- Guides and locks a deck's end rail that slides out by hand.
- Datum: face of the rail's bracket, where the part begins; it points into the deck.
- It runs in a fixed square tube, 32 x 32 mm inside, from 1 to 171 mm when the rail is closed. Two legs elsewhere carry the rail's weight, so this part must guide it sideways only.
- A vertical 12 mm pin through the tube stands at 17 mm. It must lock the rail closed, and out in steps of 50 up to 250.
- The rail must not come out past 250 when the pin is lifted.
- A frame member stands at 449 mm.
- Worst push or pull: 12.1 kN, when the carrier drives its extended rail against a wall.
- Dirt and rain. 120 a year.

Bright flat bar comes straight and to size, so it guides as bought. I use 30 x 20 mm S235, sawn to 447 mm, which stops 2 mm short of the frame member. Laid flat in the 32 mm tube it has 1 mm of play at each side but 6 above and below, so it guides the rail and never carries it.

Six vertical holes follow at 17, 67, and so on to 267 mm. They are 14 mm for a 12 mm pin, so the pin drops in although the rail is placed by hand. At 12.1 kN the 16 x 20 mm left beside a hole sees 38 MPa, and the pin presses on the bar with 50.

A tapped M10 hole at 429 mm takes a cap screw. Its 16 mm head meets the tube's inner end after exactly 250 mm. The bar is drilled in a jig and welded to the bracket, with its threads masked for coating.

The model, in FreeCAD:

```python
"""Lock bar. The origin is in its middle; x runs out toward the bracket, whose face is at x = 223.5, and z is up."""

import FreeCAD as App
import Part
from FreeCAD import Vector

FRAME_W = 50
CROSS_X = 283
BAY_X = CROSS_X + FRAME_W / 2  # face of the frame member behind the bar's tail
RAIL_X = 775
STROKE, LOCK_PITCH = 250, 50
RAIL_PAD_T = 12
CLEVIS_T = 6
CLEVIS_X = RAIL_X - RAIL_PAD_T - CLEVIS_T
LUG_REACH = 17
PIN_X = CLEVIS_X - LUG_REACH
LOCK_BAR_W, LOCK_BAR_H, LOCK_BAR_L, LOCK_HOLE_D = 30, 20, CLEVIS_X - BAY_X - 2, 14
LOCK_TUBE_L = 170
LOCK_BAR_X, LOCK_TUBE_X = CLEVIS_X - LOCK_BAR_L / 2, CLEVIS_X - 1 - LOCK_TUBE_L / 2
RAIL_STOP_X = LOCK_TUBE_X - LOCK_TUBE_L / 2 - STROKE - 8  # the head of an M10 screw in the bar's tail meets the tube
LOCK_HOLES = [(PIN_X - out - LOCK_BAR_X, 0) for out in range(0, STROKE + 1, LOCK_PITCH)]
RAIL_STOP = (RAIL_STOP_X - LOCK_BAR_X, 0)


def make_lock_bar():
    bar = Part.makeBox(LOCK_BAR_L, LOCK_BAR_W, LOCK_BAR_H, Vector(-LOCK_BAR_L / 2, -LOCK_BAR_W / 2, -LOCK_BAR_H / 2))
    holes = [Part.makeCylinder(LOCK_HOLE_D / 2, LOCK_BAR_H + 2, Vector(x, y, -LOCK_BAR_H / 2 - 1)) for x, y in LOCK_HOLES]
    x, y = RAIL_STOP
    holes.append(Part.makeCylinder(5, LOCK_BAR_H + 2, Vector(x, y, -LOCK_BAR_H / 2 - 1)))
    return bar.cut(holes)


result = make_lock_bar()
Part.show(result)
```
